Two keys of a contrabass clarinet end beside the joint between its body sections, where a metal ring surrounds the wood. Each key's rod needs a bearing point on that ring.

Requirements:
- The ring is 53.6 mm across. The rod's axis runs parallel to the body, 38 mm from the body's axis.
- An M3 pivot screw, with 4.8 mm of stud below its head, holds the rod. The rod's end stops 2.55 mm from the middle of the post.
- On one of the two keys, a 1.2 mm needle spring, with a hammered end that wedges in its hole, starts 6 mm below the rod's axis and runs parallel to it.
- A hard press or a knock puts up to 10 N across the rod.
- Hand sweat and buffing must not harm it.
- 40 are needed a year.

The rod's axis lies 38 − 26.8 = 11.2 mm above the ring, and that sets the post's height. It is turned from nickel silver bar, cross-drilled, tapped, soldered to the ring and silver-plated.

A 6.5 mm ball carries the M3 thread. Its two sides are faced to 5 mm across, so the screw's head seats flat and the rod's end has 0.05 mm of room. Below the ball the stem narrows to 4 mm. With 10 N across the rod, the stem's foot, 9 mm lower, sees 10 × 9 / 6.3 = 14 MPa.

The stem spreads to a 6.5 mm foot for the solder, which then sees about 4 MPa. The spring's hole is drilled 1.19 mm, just under the wire, 6 mm below the thread and parallel to it. One pattern serves both keys.

CAD program (CadQuery, mm):

```python
"""Ring post. The ball is tapped M3; the stem is drilled for a needle spring.

z = 0 is the ring's surface, 26.8 from the body's axis, and z points away from that axis. The key's rod runs along x"""

from math import sqrt
import cadquery as cq

RING_D = 53.6
LANE, BALL = 38, 6.5  # rods lie in lanes 10 degrees apart, LANE from the bore's axis
POST_FOOT = [(BALL / 2, 0), (BALL / 2, 0.8), (2, 2.2)]
PIVOT_SEAT = 2.5
NEEDLE_HOLE = {1.2: 1.19, 1.6: 1.587}  # drills of 3/64 and 1/16 inch
NEEDLE_DROP = 6

height = LANE - RING_D / 2
eye_d = 3
wire = 1.2

neck, top = (2, height - sqrt((BALL / 2) ** 2 - 2 ** 2)), (0, height + BALL / 2)
post = (
    cq.Workplane("XZ")
    .polyline([(0, 0), *POST_FOOT, neck])
    .threePointArc((BALL / 2, height), top)
    .close()
    .revolve(360, (0, 0), (0, 1))
)

seats = (
    cq.Workplane("XY", origin=(0, 0, height))
    .pushPoints([(side * (PIVOT_SEAT + 1), 0) for side in (-1, 1)])
    .box(2, BALL, BALL)
)
post = post.cut(seats)

for z, d in ((height, eye_d), (height - NEEDLE_DROP, NEEDLE_HOLE[wire])):
    post = post.cut(cq.Workplane("YZ", origin=(0, 0, z)).circle(d / 2).extrude(BALL, both=True))

result = post
```
